In a drone's outrunner motor, this rotating part joins magnet ring, shaft and propeller hub. Take z = 0 at the upper bearing's inner ring, 12 × 15.8 mm, on which it bears. The 12.03 mm shaft is pressed in, and its 15 mm head seats at z = 11. There the hub sits too, on four M3 screws on a 23 mm circle that reach 6.5 mm down. The magnet ring, 88 mm outside and 85 mm in bore, ends at z = 4.5 and must run true within a 0.5 mm air gap. The still windings reach z = 5 between radius 29 and 38. Two loose blade bolts at radius 30, in line with hub screws' bisectors, have heads down to z = 9. It passes 4.5 N m and 128 N of thrust at 3950 rpm, in spray, and must let the windings cool. 900 a year.

The air gap decides the process: the shaft's bore and the magnet ring's pilot are turned in one chucking from 6061 bar. The pilot is 84.96 mm across and 1.5 mm deep. On its 400 mm², the ring's glue sees 4.5 / 0.0425 / 400 = 0.26 MPa.

A 34 mm boss carries the hub and gives its screws 8 mm of metal. A 15.5 mm neck reaches down to the inner ring alone. The web is 2.5 mm thick and its underside clears the windings by 1 mm. Thrust stays in the boss, so the web carries only torque and the ring.

Eight 15 mm windows and eight slots round the shoulder let air out. They are turned by half a pitch, so that a spoke lies 0.5 mm under each blade bolt and keeps it from dropping out while a blade is changed.

CAD program (CadQuery, mm):

```python
"""Motor bell. The brief's z = 0, the top of the upper bearing's inner ring, is z = 23 here (BASE_TOP)."""

import math
import cadquery as cq

MOTOR_D = 88
STATOR_D = 80
RING_Z, RING_BORE, RING_PILOT = (3, 27.5), 85, 1.5
SHAFT_D = 12
BEARING_W = 6
BEARING_Z = (-4, 17)
BELL_Z, BELL_TOP, BELL_BOSS_D, BELL_BOSS_TOP = 29, 31.5, 34, 34
HUB_PCD = 23


def sin(a):
    return math.sin(math.radians(a))


def cos(a):
    return math.cos(math.radians(a))


def polar(r, a):
    return r * cos(a), r * sin(a)


HUB_HOLES = [polar(HUB_PCD / 2, 45 + 90 * i) for i in range(4)]
BASE_TOP = BEARING_Z[1] + BEARING_W
BELL_SKIRT, BELL_RECESS_D = RING_Z[1] - RING_PILOT, STATOR_D + 1
BELL_UNDER = [(7.75, BASE_TOP), (7.75, BELL_SKIRT), (BELL_BOSS_D / 2, BELL_SKIRT), (BELL_BOSS_D / 2, BELL_Z), (BELL_RECESS_D / 2, BELL_Z),
              (BELL_RECESS_D / 2, BELL_SKIRT), (RING_BORE / 2 - 0.02, BELL_SKIRT), (RING_BORE / 2 - 0.02, RING_Z[1]), (MOTOR_D / 2, RING_Z[1])]
BELL_OVER = [(BELL_BOSS_D / 2, BELL_BOSS_TOP), (BELL_BOSS_D / 2, BELL_TOP), (MOTOR_D / 2 - 4, BELL_TOP), (MOTOR_D / 2, BELL_Z + 0.5)]
BELL_WINDOW_R, BELL_WINDOW_D, BELL_WINDOWS = 28.5, 15, 8
BELL_SLOT_R, BELL_SLOT_W, BELL_SLOT_Z, BELL_SLOT_CORNER = 37.5, 20, 28.3, 2.5

bell = (
    cq.Workplane("XZ")
    .polyline([(SHAFT_D / 2, BASE_TOP), *BELL_UNDER, *BELL_OVER[::-1], (SHAFT_D / 2 + 0.5, BELL_BOSS_TOP), (SHAFT_D / 2, BELL_BOSS_TOP - 0.5)])
    .close()
    .revolve(360, (0, 0), (0, 1))
)

# a spoke lies under each blade bolt
windows = (
    cq.Workplane("XY", origin=(0, 0, BELL_Z))
    .polarArray(BELL_WINDOW_R, 180 / BELL_WINDOWS, 360, BELL_WINDOWS)
    .circle(BELL_WINDOW_D / 2)
    .extrude(5, both=True)
)

# M3
hub_holes = (
    cq.Workplane("XY", origin=(0, 0, BELL_Z))
    .pushPoints(HUB_HOLES)
    .circle(3 / 2)
    .extrude(10, both=True)
)

# cooling slots round the shoulder
slots = (
    cq.Workplane("XY", origin=(0, 0, BELL_SLOT_Z))
    .polarArray(BELL_SLOT_R + 12 / 2, 180 / BELL_WINDOWS, 360, BELL_WINDOWS)
    .rect(12, BELL_SLOT_W)
    .extrude(BELL_TOP)
    .edges("|Z")
    .fillet(BELL_SLOT_CORNER)
)

result = bell.cut(windows).cut(hub_holes).cut(slots)
```
